- Two of these hold a floor robot's mop plate under its water tank. The owner presses the plate on and pulls it off by hand, often daily.
- Datum: the tank's underside; upward is positive, mm.
- Each sits for good in a blind, round socket in the polycarbonate tank, 8 across and 5.5 deep.
- An ABS stud on the plate enters it from below: 5.04 across at height 0, tapering to 4.94 at its tip, 5 up.
- The plate weighs little, but the wet cloth drags with about 3 N and the floor pushes up with 3 to 5 N.
- Wet, with household cleaner.
- 200,000 a year.

A hard stud in a hard socket would either rattle or strain the polycarbonate, which cleaner can then crack. A soft sleeve between them takes up the tolerances and gives the same grip every day. TPE moulds quickly and bears water.

The sleeve is 8.2 across in an 8 mm socket, so it stays put when the stud is pulled. Its bore is 4.84, at least 0.1 under the stud's tip, and the socket's squeeze closes it by another 0.2 to 0.35. With walls of about 1.7 there is enough rubber to give way without pressing hard on the tank, as long as it has room to grow longer.

It is 4.5 long, 1 less than the socket is deep, to have that room: rubber keeps its volume, and socket and stud squeeze the sleeve from a section of 34.4 mm² to 30.7. Pressed in to the socket's end, it grows to about 4.95 and stays inside. A sleeve 5.4 long, nearly the socket's full depth, would have 183 mm³ to go into the 179 mm³ that socket and stud leave; it would grow to about 5.95, stand out by up to 0.45 and hold the plate off. The bore opens to 5.6 at the mouth to guide the stud, and the upper outside edge is chamfered for pressing in. The pull-off force is to be tested.

The part in CadQuery (millimetres):

```python
"""Mop grommet. A soft sleeve that grips one of the mop plate's studs. Its mouth, at z = 0, sits 1 above the tank's underside, so that it has room to grow when the stud squeezes it."""

import cadquery as cq

result = (
    cq.Workplane("XZ")
    .polyline([(2.8, 0), (4.1, 0), (4.1, 4.1), (3.8, 4.5), (2.42, 4.5), (2.42, 0.5)])
    .close()
    .revolve(360, (0, 0), (0, 1))
)
```
